This is the cable-stop arm of a side-pull rim brake. Origin: the centre bolt's axis at the arm's mid-thickness, with x to one side, y up and z away from the frame.

- It turns on a 9.95 mm steel journal, between 20 mm washers 7.2 mm apart.
- The shoe's M6 post runs along x at y = −48, z = 4.6. The shoe seats at x = −26. Its height must adjust by 3 mm each way.
- An M6 cable adjuster seats at x = −45, y = 36, pointing down.
- A spring wire rubs the inner edge near (−22, −30).
- The tyre is 28 mm wide, with its top at y = −19.

The cable housing pushes down with 470 N; the shoe reacts with 440 N and drags with 220 N along z. Wet, gritty use. 40,000 a year.

The arm must reach out to the cable, round the tyre and down to the rim, so it forks into a tail and a leg. Forged 6061-T6 gives that shape in one piece, 8 mm thick with drafted sides and round corners.

The leg is 11 mm wide. Some 28 mm above the shoe, 440 N bends it at about 80 MPa, and the drag adds some 55 MPa, so about 140 MPa at the worst corner.

The eye is faced to 7 mm, which leaves 0.2 mm of play between the washers, and its hole is reamed to 10 mm. The shoe pad is faced on both sides to 6 mm, square to the post. Its 14 x 6.4 mm slot gives 4 mm of adjustment each way. A 12 mm boss at the tail's end carries the M6 thread.

The part in FreeCAD (millimetres):

```python
"""Y arm."""

import math
import FreeCAD as App
import Part
from FreeCAD import Vector

DRAFT, STOCK = 4, 1  # on forgings
HUB_D = 20
HUB_LONG = 19
JOURNAL = 10
ARM_THICK, EYE_THICK, ARM_WASHER, ARM_PLAY = 8, 7, 2, 0.15
Y_ARM_Z = HUB_LONG + ARM_WASHER + ARM_PLAY + EYE_THICK / 2
C_ARM_Z = Y_ARM_Z + EYE_THICK + ARM_WASHER + ARM_PLAY
RIM_Z = (Y_ARM_Z + C_ARM_Z) / 2
SHOE_DROP = 48
SHOE_SLOT = (6.4, 14)
LEG_IN = 26
LEG_OUT = 32
CABLE_X = -45
STOP_TOP = 36
Y_ARM = [(10, -10, 9), (10, 11, 9), (-18, 20, 30), (-36, 34, 8), (-45, 34, 2), (-45, 26, 2), (-37, 25, 6), (-22, 9, 3),
         (-33, -14, 25), (-33, -42, 2), (-24, -42, 2), (-22, -20, 20), (-12, -11, 8)]


def outline(corners, z):
    """A wire at height z from its corners, counterclockwise: x, y, radius. The draft draws it in."""
    inset = z * math.tan(math.radians(DRAFT))
    up = Vector(0, 0, 1)
    arcs = []
    for before, (x, y, r), after in zip(corners[-1:] + corners[:-1], corners, corners[1:] + corners[:1]):
        corner = Vector(x, y, z)
        a = (corner - Vector(before[0], before[1], z)).normalize()
        b = (Vector(after[0], after[1], z) - corner).normalize()
        r = math.copysign(r, a.cross(b).z)  # negative in a hollow corner
        na, nb = up.cross(a), up.cross(b)
        centre = corner + (na + nb) * (r / (1 + a.dot(b)))
        arcs.append([centre - n * (r - inset) for n in (na, (na + nb).normalize(), nb)])
    edges = []
    for last, arc in zip(arcs[-1:] + arcs[:-1], arcs):
        edges += [Part.LineSegment(last[2], arc[0]).toShape(), Part.Arc(*arc).toShape()]
    return Part.Wire(edges)


def slab(corners, above, below=None, edge=1):
    """A forged plate with draft both ways from the parting at z = 0, and rounded edges."""
    def half(height):
        solid = Part.makeLoft([outline(corners, 0), outline(corners, height)], True, True)
        top = max(solid.Faces, key=lambda face: face.CenterOfMass.z)
        return solid.makeFillet(edge, top.Edges)

    return half(above).fuse(half(below or above).mirror(Vector(0, 0, 0), Vector(0, 0, 1)))


def turned(profile):
    """A round piece about the z axis from its half section: radius, height."""
    points = [Vector(r, 0, h) for r, h in profile]
    face = Part.Face(Part.makePolygon(points + points[:1]))
    return face.revolve(Vector(0, 0, 0), Vector(0, 0, 1), 360)


SHOE_OFFSET = C_ARM_Z - RIM_Z

# forging
eye = EYE_THICK / 2 + STOCK
hub = turned([(0, -eye), (HUB_D / 2 - 1.5, -eye), (HUB_D / 2 - 0.5, 0), (HUB_D / 2 - 1.5, eye), (0, eye)])

leg_x, leg_y = -(LEG_IN + LEG_OUT) / 2, -SHOE_DROP + 1
leg_w, leg_h = (LEG_OUT - LEG_IN + 3.5) / 2, 24 / 2
leg = [(leg_x - leg_w, leg_y - leg_h, 3), (leg_x + leg_w, leg_y - leg_h, 3),
       (leg_x + leg_w, leg_y + leg_h, 3), (leg_x - leg_w, leg_y + leg_h, 3)]

cable_stop = turned([(0, 0), (4.5, 0.4), (6, 2), (6, 10), (4.5, 11.6), (0, 12)])
# its axis runs down -y from the top of the stop
cable_stop.Placement = App.Placement(Vector(CABLE_X, STOP_TOP, 0), App.Rotation(Vector(0, 1, -1), 180))

part = (
    slab(Y_ARM, ARM_THICK / 2, edge=1.2)
    .fuse(hub)
    .fuse(slab(leg, SHOE_OFFSET + 7, 3.5, edge=1.2))
    .fuse(cable_stop)
)

# spot faces and bore of the eye
for z in (-EYE_THICK / 2 - 2, EYE_THICK / 2):
    part = part.cut(Part.makeCylinder((HUB_D + 1) / 2, 2, Vector(0, 0, z)))
part = part.cut(Part.makeCylinder(JOURNAL / 2, 8, Vector(0, 0, -4)))

# spot faces of the shoe
shoe = (-SHOE_DROP, SHOE_OFFSET)
for x in (-LEG_OUT - 6, -LEG_IN):
    part = part.cut(Part.makeCylinder(12, 6, Vector(x, *shoe), Vector(1, 0, 0)))

# adjuster seat
part = part.cut(Part.makeCylinder(3, 13, Vector(CABLE_X, STOP_TOP, 0), Vector(0, -1, 0)))

# shoe slot
x, (y, z) = leg_x - 5, shoe
r = SHOE_SLOT[0] / 2
s = SHOE_SLOT[1] / 2 - r
slot = Part.Wire([
    Part.LineSegment(Vector(x, y - s, z - r), Vector(x, y + s, z - r)).toShape(),
    Part.Arc(Vector(x, y + s, z - r), Vector(x, y + s + r, z), Vector(x, y + s, z + r)).toShape(),
    Part.LineSegment(Vector(x, y + s, z + r), Vector(x, y - s, z + r)).toShape(),
    Part.Arc(Vector(x, y - s, z + r), Vector(x, y - s - r, z), Vector(x, y - s, z - r)).toShape(),
])
part = part.cut(Part.Face(slot).extrude(Vector(10, 0, 0)))

result = part.removeSplitter()
Part.show(result)
```
